Each flank of a tracked pool robot needs a plate that carries the axle ends and covers the track. Positions are along the travel from the middle, then height above the floor; "out" is the distance from the robot's middle plane.

- Axles: ±150, 45. Their bushes are 13 mm across, from 190.7 to 206.5 out. The track's wheels turn on the axles; they are 70 mm across and reach 188 out.
- Lower studs on the body: ±50, 38; 8.3 mm across, ending at 162 out, with screw pilots.
- Track tensioners: ±54, 99; outer face at 184.4 out, 8.5 mm bore, with a body stud behind each. They must be clamped endwise, and their wheels, which reach 184 out, kept on.
- Drive pulley's stub: 0, 108; 8 mm across, from 185 to 196 out. It needs support. A washer, 18 mm across and 1 mm thick, lies round it between pulley and plate.
- The track pulls an axle end with up to 130 N running and 380 N stalled.
- The plate comes off with the body covers in place. Their edge arches from 91 mm high at the ends to 136 in the middle.
- Sun, chlorinated water; 8,000 a year.

Everything here hangs on four screw points, so that one screwdriver frees the track. Two hollow posts reach in over the lower studs. Two pegs, 8.3 mm across, enter the tensioners by 5 mm, and long screws through them clamp the tensioners against the body.

I mould the plate in ASA for the sun, as a 2.5 mm shell. The axle bushes press into deep bosses. One lengthwise rib at 60 mm height and three upright ones stiffen the shell between them; the stalled pull of 380 N still has to be tested. An 8.3 mm hole takes the pulley's stub with 0.3 mm play. Crossed ribs round the upper pegs stand 0.6 mm off the tension wheels and keep them on. The screw wells are pins in the outer half of the mould, and the gate is on the underside.

The part in FreeCAD (millimetres):

```python
"""Side plate, drawn with x along the travel, y up and z outward; a name ending in _Z is a height."""

import math
import FreeCAD as App
import Part
from FreeCAD import Vector

WALL = 2.5
DRAFT = 0.6  # degrees, on bosses and ribs
SHUT_OFF = 4  # degrees, on edges along which a mould's halves shut on each other
RIB_BLEND = 1
CLEAR_42 = 4.6
AXLE_X = 150
AXLE_Z = 45
WASHER_T = 1
BUSH_D = 13
BUSH_OUT = (189.2, 190.7, 206.5)
DRIVE_Z = 108
PULLEY_OUT, PULLEY_STUB_D = (153, 185, 196), 8  # rim's end, face, stub's end
IDLER_X = 54
IDLER_Z = 99
ECCENTRIC_OUT = (148.5, 151, 184.4)
POST_SPOTS, IDLER_SPOTS = [(50, 38), (-50, 38)], [(IDLER_X, IDLER_Z), (-IDLER_X, IDLER_Z)]
POST_D, POST_BORE, POST_OUT, STUD_D = 11.6, 8.4, (149, 162), 8.3  # tip, floor; the studs on the tub
PLATE_ROWS = [(185, 172.5, 26.5, 91, 135.5, 24, 5), (193, 171.7, 27.1, 90.2, 130, 24, 5), (200, 169.5, 28.5, 89, 121, 23, 7),
              (206, 164, 32, 81, 104, 20, 12), (210, 156, 37, 69, 85, 14, 12), (213, 143, 44, 58, 65, 6, 6)]
PLATE_FACE = [(0, 207), (60, 208.3), (110, 211.7), (135, 212.5), (180, 212)]  # x, out
PLATE_RIM_OUT, PLATE_NOTCH = 191, (38, 47, 36)
PLATE_STEP_Z = 87


def tan(degrees):
    return math.tan(math.radians(degrees))


def cone(d, z0, z1, at=(0, 0), draft=DRAFT):
    """A round that is d across at z0 and narrows towards z1."""
    h = abs(z1 - z0)
    radii = [d / 2, d / 2 - h * tan(draft)]
    if z1 < z0:
        radii.reverse()
    base = Vector(*at, min(z0, z1))
    solid = Part.makeCone(*radii, h, base) if draft else Part.makeCylinder(d / 2, h, base)
    return solid.rotated(base, Vector(0, 0, 1), 127)  # keeps the seam clear of the ribs


def slab(x0, x1, y0, y1, z0, z1, draft=DRAFT):
    """A block that has its size at z0 and narrows towards z1."""
    outlines = []
    for z, s in ((z0, 0), (z1, abs(z1 - z0) * tan(draft))):
        points = [Vector(x0 + s, y1 - s, z), Vector(x1 - s, y1 - s, z), Vector(x1 - s, y0 + s, z), Vector(x0 + s, y0 + s, z)]
        outlines.append(Part.makePolygon(points + points[:1]))
    return Part.makeLoft(outlines, True)


def turned(profile, angle=360):
    """A body of revolution about z from (radius, z) points."""
    points = [Vector(r, 0, z) for r, z in profile]
    return Part.Face(Part.makePolygon(points + points[:1])).revolve(Vector(0, 0, 0), Vector(0, 0, 1), angle)


def inside_corners(part):
    """The edges along which two faces of a part meet in a sharp inside corner."""
    solid = part.Solids[0]
    sides = {}
    for face in solid.Faces:
        for edge in face.Edges:
            sides.setdefault(edge.hashCode(), (edge, []))[1].append(face)
    corners = []
    for edge, faces in sides.values():
        middle = edge.discretize(3)[1]
        n0, n1 = [face.normalAt(*face.Surface.parameter(middle)) for face in (faces[0], faces[-1])]
        # beside an inside corner, a step out of one face leads into the material behind the other
        if n0.cross(n1).Length > 0.5 and solid.isInside(middle + (n0 - n1) * 0.01, 1e-6, True):
            corners.append(edge)
    return corners


def plate_outline(out, end, bottom, top_end, top_mid, low_r, high_r, inset=0):
    x, low, lo, hi = end - inset, bottom + inset, low_r - inset, high_r - inset
    rise = top_mid - top_end
    top_r = (x * x + rise * rise) / (2 * rise)
    centre = top_mid - inset - top_r  # of the top's arc
    y = centre + math.sqrt((top_r - hi) ** 2 - (x - hi) ** 2)  # of the upper corners' centres
    k = top_r / (top_r - hi)
    tx, ty = (x - hi) * k, centre + (y - centre) * k  # where the upper corners run into the top
    a = math.atan2(y - centre, x - hi) / 2
    hx, hy = x - hi + hi * math.cos(a), y + hi * math.sin(a)
    c = lo * (1 - math.sqrt(0.5))

    def p(px, py):
        return Vector(px, py, out)

    curves = [
        Part.LineSegment(p(-x, y), p(-x, low + lo)),
        Part.Arc(p(-x, low + lo), p(-x + c, low + c), p(-x + lo, low)),
        Part.LineSegment(p(-x + lo, low), p(x - lo, low)),
        Part.Arc(p(x - lo, low), p(x - c, low + c), p(x, low + lo)),
        Part.LineSegment(p(x, low + lo), p(x, y)),
        Part.Arc(p(x, y), p(hx, hy), p(tx, ty)),
        Part.Arc(p(tx, ty), p(0, top_mid - inset), p(-tx, ty)),
        Part.Arc(p(-tx, ty), p(-hx, hy), p(-x, y)),
    ]
    return Part.Wire([curve.toShape() for curve in curves])


def plate_body(inset=0):
    lean = [(0.4, 1), (0.15, 1), (0.5, 0.95), (0.75, 0.8), (0.9, 0.6), (1, 0.4)]  # of the wall: along z, and in the outline
    outlines = [plate_outline(row[0] - inset * a, *row[1:], inset * b) for row, (a, b) in zip(PLATE_ROWS, lean)]
    body = Part.makeLoft(outlines, True, False, False, 8)
    face = [Vector(-x, 0, out - inset) for x, out in PLATE_FACE[:0:-1]] + [Vector(x, 0, out - inset) for x, out in PLATE_FACE]
    curve = Part.BSplineCurve()
    curve.interpolate(face)
    beyond = Part.Wire([curve.toShape(), *Part.makePolygon([face[-1], Vector(180, 0, 230), Vector(-180, 0, 230), face[0]]).Edges])
    top, foot, z = PLATE_NOTCH
    notch = []
    for out, lift in ((180, 0), (216, 1)):
        points = [Vector(s * (x + inset / 2), up + inset + lift, out)
                  for s, x, up in ((1, foot + 7, 18), (1, top, z), (-1, top, z), (-1, foot + 7, 18))]
        notch.append(Part.makePolygon(points + points[:1]))
    body = body.cut(Part.Face(beyond).extrude(Vector(0, 150, 0)))
    return body.cut(Part.makeLoft(notch, True, True)).Solids[0]


def rim_relief():
    """What the plate's rim lacks below its step."""
    low, step = PLATE_ROWS[0][0] - 1, PLATE_STEP_Z
    profile = [(0, low), (step + (PLATE_RIM_OUT - low) * tan(SHUT_OFF), low), (step, PLATE_RIM_OUT), (0, PLATE_RIM_OUT), (0, low)]
    return Part.Face(Part.makePolygon([Vector(-200, y, z) for y, z in profile])).extrude(Vector(400, 0, 0))


PLATE_SCREWS = [(POST_SPOTS, POST_OUT[1]), (IDLER_SPOTS, ECCENTRIC_OUT[2])]  # the lower ones clamp the posts, the upper ones the eccentrics


def make_side_plate():
    """Its four screws alone hold it, so that brushes and tracks are changed with the covers and the handle on."""
    axles, inside, hollow = [(AXLE_X, AXLE_Z), (-AXLE_X, AXLE_Z)], plate_body(1), plate_body(WALL)
    face, r = ECCENTRIC_OUT[2], STUD_D / 2
    plate = plate_body().cut(hollow).cut(rim_relief())

    ribs = slab(-143, 143, 59, 61, 214, 194)
    for x in (-104, 0, 104):
        ribs = ribs.fuse(slab(x - 1, x + 1, 24, 130, 214, 194))
    plate = plate.fuse(ribs.removeSplitter().common(inside))
    plate = plate.makeFillet(RIB_BLEND, inside_corners(plate))

    # the eccentrics' bosses stand out a little below the rim
    room = inside.fuse(Part.makeBox(140, 16, 2.5, Vector(-70, IDLER_Z - 8, face - 1)))
    for at in IDLER_SPOTS:
        plate = plate.fuse(cone(POST_D + 1.5, face, 214, at, -DRAFT).common(room))
    stand = [cone(BUSH_D + 4.5, BUSH_OUT[1], 214, at, -DRAFT) for at in axles]
    stand += [cone(POST_D + 0.75, 192, 214, at, -0.5) for at in POST_SPOTS]
    stand += [slab(-15, 15, -1.2, 1.2, 214, face).rotated(Vector(0, 0, 0), Vector(0, 0, 1), a).translated(Vector(*at, 0))
              for at in IDLER_SPOTS for a in (45, 135)]  # keep the tension wheels on
    stand += [cone(PULLEY_STUB_D + 5, PULLEY_OUT[1] + WASHER_T + 0.2, 214, (0, DRIVE_Z), -DRAFT)]
    for feature in stand:
        plate = plate.fuse(feature.common(inside))
    for at in POST_SPOTS:
        plate = plate.fuse(cone(POST_D, POST_OUT[0], 192, at, -0.5))
    for at in IDLER_SPOTS:
        stud = turned([(0, face), (r, face), (r - 0.05, face - 4), (r - 0.9, face - 5), (0, face - 5)])
        plate = plate.fuse(stud.translated(Vector(*at, 0)))

    for at in axles:
        plate = plate.cut(cone(BUSH_D, BUSH_OUT[1], BUSH_OUT[2] + 0.4, at, DRAFT))
    plate = plate.cut(cone(PULLEY_STUB_D + 0.3, PULLEY_OUT[1], 214, (0, DRIVE_Z)).common(hollow))
    for at in POST_SPOTS:
        plate = plate.cut(cone(POST_BORE + 0.2, POST_OUT[0] - 1, POST_OUT[1], at, 0.5))
    for spots, out in PLATE_SCREWS:
        for at in spots:
            plate = plate.cut(cone(POST_BORE - 0.2, out + WALL, 216, at, -0.5))
            plate = plate.cut(cone(CLEAR_42, out + WALL, out - 6, at, -DRAFT))
    return plate


result = make_side_plate()
Part.show(result)
```
